- Upper end of a single-acting hydraulic cylinder: guides the rod, keeps dirt out and stops the piston.
- Datum: the barrel's top end, 100 mm outside diameter.
- Barrel: M90 × 2 inside, with full thread to 27 mm down and a relief to 32 mm. Below that the bore is 85 mm.
- Rod: 50 mm, hard chromed.
- The piston must stop 47.5 mm below the datum. It may arrive with 119 kN.
- The space above the piston holds air, which must get in and out.
- A fork on the rod comes down to 25 mm above the datum.
- A lug with a 112 mm opening passes along the cylinder and may run 2 mm off centre.
- Dusty workshop air.
- 1,000 a year.

Cast iron runs well on a chromed rod, so the cap can be its own guide without a separate bush. It is turned from continuous-cast bar, with pilot, thread and rod bore cut in one chucking so that they share an axis.

The nose reaches 47.5 mm down and sets the stop. The 50.1 mm bore guides the rod over 58 mm, up to the wiper's groove (58 mm across, 5 mm wide). The thread engages for 22 mm. At 119 kN the mean shear over π × 88 × 22 mm is 20 MPa.

The head is 20 mm high, 5 mm under the fork, and no wider than the barrel. Air leaves through a 5.5 mm hole up the nose, which meets a side hole for a flush M8 × 1 breather. Nothing sticks out in the lug's way.

Two 6 mm holes on top take a pin spanner.

The part in CadQuery (millimetres):

```python
"""Head cap."""

import cadquery as cq

TRAVEL = 1745
BORE = 85
BARREL_D = 100
BARREL_L = 985
SEAT_Z = 150
SEAT_T = 25
FOOT_H = 30
PLUG_D = BORE - 0.2
PLUG_H = 10
PISTON_H = 55
CAP_THREAD = 90
CAP_THREAD_L = 32
CAP_RELIEF = 5
CAP_HEAD = 20
CAP_BORE = 50.1
CAP_THREAD_START, WIPER_GROOVE, WIPER_MOUTH, VENT_R, VENT_D = 2 - CAP_THREAD_L, (58, 11, 16), 55, 37, 5.5
BREATHER_TAP = 13
KEY_D = 6
KEY_DEEP = 6
CAP_KEY_R = 40
BARREL_Z = SEAT_Z + SEAT_T + FOOT_H
PISTON_Z, CAP_Z = BARREL_Z + PLUG_H, BARREL_Z + BARREL_L
CAP_NOSE = CAP_Z - PISTON_Z - PISTON_H - TRAVEL / 2  # the piston meets it at full stroke


def barrel(d, z0, z1):
    return cq.Workplane("XY").workplane(offset=z0).circle(d / 2).extrude(z1 - z0)


def drill(d, depth, at, along=(0, 0, -1)):
    """A hole with the drill's 118 degree point."""
    at, along = cq.Vector(*at), cq.Vector(*along)
    shank = cq.Workplane(cq.Plane(at, normal=along)).workplane(offset=-2).circle(d / 2).extrude(depth + 2)
    point = cq.Solid.makeCone(d / 2, 0, 0.3 * d, at + along * depth, along)
    return shank.union(cq.Workplane(obj=point))


cap = (
    barrel(PLUG_D, -CAP_NOSE, 0)
    .union(barrel(CAP_THREAD, CAP_THREAD_START, -CAP_RELIEF))
    .union(barrel(BARREL_D, 0, CAP_HEAD))
    .faces("<Z or >Z")
    .edges()
    .chamfer(1)
    .cut(barrel(CAP_BORE, -CAP_NOSE - 1, CAP_HEAD + 1))
    .cut(barrel(*WIPER_GROOVE))
    .cut(barrel(WIPER_MOUTH, WIPER_GROOVE[2], CAP_HEAD))  # room for the wiper's lip
    .cut(drill(VENT_D, CAP_NOSE + CAP_HEAD / 2, (0, VENT_R, -CAP_NOSE), (0, 0, 1)))  # vents the air above the piston
    .cut(drill(8, BREATHER_TAP, (0, BARREL_D / 2, CAP_HEAD / 2), (0, -1, 0)))
)
for x in (CAP_KEY_R, -CAP_KEY_R):
    cap = cap.cut(drill(KEY_D, KEY_DEEP, (x, 0, CAP_HEAD)))

result = cap
```
